Two facing side pieces, 127 mm apart, form the elbow of a lifting arm: 40 a year. Positions in mm from the lower link's rear pivot, x outward, y up:

- Pin ends, 12 mm: (0, 0), (68, −39), (152, −23), (191, 83), (100, 112).
- Stops, 12 mm: (−64.7, 9.6), (176.2, 17).
- Load pin, 16 mm: (166, 74); its keeper's M4 screw: (147, 63).
- Brake callipers, M8. Near side: (−63, 102), (−37.6, 113.8). Far side: (95.2, 33.7), (118.2, 49.7).
- Encoder, M4: (−13.4, 30.1), (2.3, 32.9). Valve, M4: (32, 64), (32, 88).
- Cover posts, M4 thread: (−50, 35), (45, 108), (200, 50).
- A cable passes at (124, 90).

Loads: 3.3 kN at a pivot, and 6 kN on a braking calliper, parallel to the line of its two screws but 24 mm nearer the pivot that it brakes. That pivot, (0, 0) for the near side and (152, −23) for the far side, takes the 6 kN as well. A lid covers the elbow from y = 124 up. Pivot spacing keeps the load level.

Everything here is holes in one plane, so the cheek is a flat plate. I cut it by laser from 6 mm 6061-T6, then drill, ream and tap it in a jig. The laser alone wouldn't place or size the pivots well enough to keep two parallelograms true.

Near and far plates carry different brakes. Each gets the holes of both, so there is one part to program and stock, and it fits either side.

At a pivot, 3.3 kN on 12 x 6 mm gives 46 MPa of bearing pressure. A braked pivot takes the pads' 6 kN as well: if one plate bore it all, that would be 9,300 / (12 x 6) = 129 MPa. A calliper's 6 kN goes through two M8 screws, 28 mm apart, and pulls 24 mm off their line. Each screw bears 3,000 N along that line and 6,000 x 24 / 28 = 5,140 N across it, or 5,950 N together, at 5,950 / (8 x 6) = 124 MPa even if friction helps nothing. All this suits 6061-T6, which yields at 240 MPa or more.

The outline is a polygon of 296 x 178.5 mm round the outermost holes, with 3 mm corner radii. Its top edge at y = 123.5 stays under the lid. A 20 mm hole passes the cable.

The model, in FreeCAD:

```python
"""Elbow cheek."""

import math
import FreeCAD as App
import Part
from FreeCAD import Vector

DOWN = Vector(0, 0, -1)
CLEAR = {3: 3.4, 4: 4.5, 5: 5.5, 6: 6.6, 8: 9, 10: 11, 12: 13.5}
LEAD = 0.5  # lead-in of seats and shaft ends


def through(kind, d, spots):
    """Holes right through the plate, as (kind, diameter, spot); kind: drill, tap or ream."""
    return [(kind, d, spot) for spot in spots]


def polar(radius, angle, origin=(0, 0), beside=0):
    c, s = math.cos(math.radians(angle)), math.sin(math.radians(angle))
    return (origin[0] + radius * c - beside * s, origin[1] + radius * s + beside * c)


FLOOR_Z = 849
FLOOR_T = 24
SHOULDER_AT = (27, 900)
LOWER_RANGE = (15, 100)
FRONT_PIVOT = (68, FLOOR_Z + FLOOR_T / 2 - SHOULDER_AT[1])  # ahead of the rear one and below it, so that the bars keep a finger gap of 25 (ISO 13854)
ELBOW_PIVOT = (152, -23)
UPPER_RANGE = (-80, 25)
TOP_PIVOT = (39, 106)  # from the bottom bars' pivot; it leans forward, so that the bars keep their finger gap with the link right down
BAR_W = 30
CHEEK_T = 6
PIN_D = 16
SPIGOT_D = 12
UPPER_LIFT = (14, 97)  # the upper muscles' fixed pin, from the bottom bars' pivot
FLAG = (22, 12, 3)
FLAG_ANGLE = 210
STOP_SLEEVE = (22, 16, 14)
STOP_OFF = (BAR_W + STOP_SLEEVE[0]) / 2
LOWER_STOP = polar(-60, LOWER_RANGE[0], beside=STOP_OFF)


def stop_between(top, low, high):
    """Where one stop meets the bottom bar at the high angle and the top bar at the low one, from the bottom bar's pivot."""
    (c1, s1), (c2, s2) = polar(1, high), polar(1, low)
    below, spread = top[1] * c2 - top[0] * s2 - STOP_OFF, s1 * c2 - c1 * s2
    return ((below * c1 - STOP_OFF * c2) / spread, (below * s1 - STOP_OFF * s2) / spread)


UPPER_STOP = stop_between(TOP_PIVOT, *UPPER_RANGE)
ELBOW_STOP, ELBOW_TOP, ELBOW_ANCHOR = ((ELBOW_PIVOT[0] + x, ELBOW_PIVOT[1] + y) for x, y in (UPPER_STOP, TOP_PIVOT, UPPER_LIFT))
ELBOW_TIE, ELBOW_CABLE_WAY = (100, 112), ((124, 90), 20)
SHOULDER_PINS = [(0, 0), FRONT_PIVOT]
ELBOW_PINS = [*SHOULDER_PINS, ELBOW_PIVOT, ELBOW_TIE]
ELBOW_CHEEK = [(-80, -4), (-15, -22), (30, -22), (56, -55), (84, -55), (100, -42), (175, -42), (216, 0), (216, 123.5), (-48, 123.5), (-80, 106)]
SHOULDER_BRAKE, ELBOW_BRAKE = ((0, 0), 95, 115), (ELBOW_PIVOT, 55, 125)  # pivot, radius and angle; radius and angle place the pads
BRAKE_FEET = [(24, -14), (24, 14)]
BRAKE_SCREWS = [polar(radius + x, angle, pivot, y) for pivot, radius, angle in (SHOULDER_BRAKE, ELBOW_BRAKE) for x, y in BRAKE_FEET]
READER_ANGLE = 100
READER_FEET = [(32, -8), (32, 8)]
READER_SCREWS = [polar(x, READER_ANGLE, beside=y) for x, y in READER_FEET]
BRAKE_VALVE_AT = (32, 76)
BRAKE_VALVE_FEET = [(0, -12), (0, 12)]
BRAKE_VALVE_SCREWS = [(BRAKE_VALVE_AT[0] + x, BRAKE_VALVE_AT[1] + y) for x, y in BRAKE_VALVE_FEET]
ELBOW_STANDOFFS = [(-50, 35), (45, 108), (200, 50)]

ELBOW_CHEEK_BORES = (
    through("ream", SPIGOT_D, [*ELBOW_PINS, ELBOW_TOP, LOWER_STOP, ELBOW_STOP])
    + through("tap", 4, [*ELBOW_STANDOFFS, polar(FLAG[0], FLAG_ANGLE, ELBOW_ANCHOR)])
    + through("drill", CLEAR[8], BRAKE_SCREWS)
    + through("drill", CLEAR[4], READER_SCREWS + BRAKE_VALVE_SCREWS)
    + through("ream", PIN_D, [ELBOW_ANCHOR])
)


def drill(part, bores):
    """Sinks the holes into the part."""
    for kind, d, (x, y) in bores:
        at = Vector(x, y, CHEEK_T)
        part = part.cut(Part.makeCylinder(d / 2, CHEEK_T, at, DOWN))
        if kind == "ream":
            part = part.cut(Part.makeCone(d / 2 + LEAD, d / 2 - LEAD, 2 * LEAD, at, DOWN))
    return part


def outline(points):
    corners = [Vector(x, y, 0) for x, y in points]
    return Part.Face(Part.makePolygon(corners + corners[:1]))


plate = outline(ELBOW_CHEEK).extrude(Vector(0, 0, CHEEK_T))
plate = plate.makeFillet(3, [e for e in plate.Edges if e.BoundBox.ZLength > CHEEK_T / 2])

(x, y), d = ELBOW_CABLE_WAY
plate = plate.cut(Part.makeCylinder(d / 2, CHEEK_T, Vector(x, y, 0)))
plate = drill(plate, ELBOW_CHEEK_BORES)

result = plate
Part.show(result)
```
